This small part ties one end of a cable connector's flange to a circuit board, so that the solder joints don't take the cable's pull. It must also earth the flange to the board.

Datum: the board's top face, where the plane of the flange's rear face meets it. The flange is upright. Its hole is 7.3 mm up and takes a 4-40 UNC jack post (2.84 mm). The board's hole is 9.4 mm behind the flange, in line with the first, and takes an M2.5 screw.

The connector's body passes beside the upper hole. Its flank is 3.3 mm from the hole's centre at that height, and leans in to 2.9 mm at 3 mm higher. It is on the left at one end of the flange and on the right at the other; one part should serve both.

Load: 25 N at the upper hole, pulling or pushing along the board. Indoor air, clean room. Yearly need: 1,200.

An angle in 1.5 mm S355 does both jobs: it is stiff, and it conducts. It is laser cut and bent once, with an inside radius of one thickness. At 1,200 a year I see no need for a press tool.

The strip is 6 mm wide and symmetrical, so it fits either end of the flange. Its side lies 3 mm from the hole's centre, inside the 3.3 mm available there. Higher up the body leans in to 2.9 mm and a square corner would touch it, so the top corners are rounded to 2.5 mm.

The holes are 3.1 mm for the jack post and 2.9 mm for the M2.5 screw, both clear of the bend.

A push is the worst load, because the foot then bends at its hole: 25 N x 7.3 mm = 182 N·mm on 3.1 x 1.5² / 6 = 1.16 mm³, or 157 MPa. The steel yields at 355 MPa.

Tumbling takes off the burrs. Yellow-passivated zinc stops rust and still makes contact.

The model, in FreeCAD:

```python
"""Bracket."""

import FreeCAD as App
import Part
from FreeCAD import Vector

DSUB_AXIS = 7.3
UNC4_HOLE = 3.1
BRACKET_W, BRACKET_END_R, BRACKET_REACH = 6, 2.5, 9.4
BRACKET_T, BRACKET_R, BRACKET_HOLE = 1.5, 1.5, 2.9
TOL = 1e-4


def block(x0, x1, width, height, z=0):
    """Returns a box from x0 to x1."""
    return Part.makeBox(x1 - x0, width, height, Vector(x0, -width / 2, z))


length = BRACKET_REACH + BRACKET_W / 2
height = DSUB_AXIS + BRACKET_W / 2

bracket = block(0, length, BRACKET_W, BRACKET_T)
bracket = bracket.fuse(block(0, BRACKET_T, BRACKET_W, height)).removeSplitter()

for corner, r in (BRACKET_T, BRACKET_R), (0, BRACKET_R + BRACKET_T):
    middle = Vector(corner, 0, corner)
    bend = [e for e in bracket.Edges if e.CenterOfMass.distanceToPoint(middle) < TOL]
    bracket = bracket.makeFillet(r, bend)

# The corners at the two free ends
ends = [
    e for e in bracket.Edges
    if abs(e.CenterOfMass.y) > BRACKET_W / 2 - TOL
    and (e.CenterOfMass.x > length - TOL or e.CenterOfMass.z > height - TOL)
]
bracket = bracket.makeFillet(BRACKET_END_R, ends)

bracket = bracket.cut(Part.makeCylinder(BRACKET_HOLE / 2, BRACKET_T, Vector(BRACKET_REACH, 0, 0)))
bracket = bracket.cut(
    Part.makeCylinder(UNC4_HOLE / 2, BRACKET_T, Vector(0, 0, DSUB_AXIS), Vector(1, 0, 0))
)

result = bracket
Part.show(result)
```
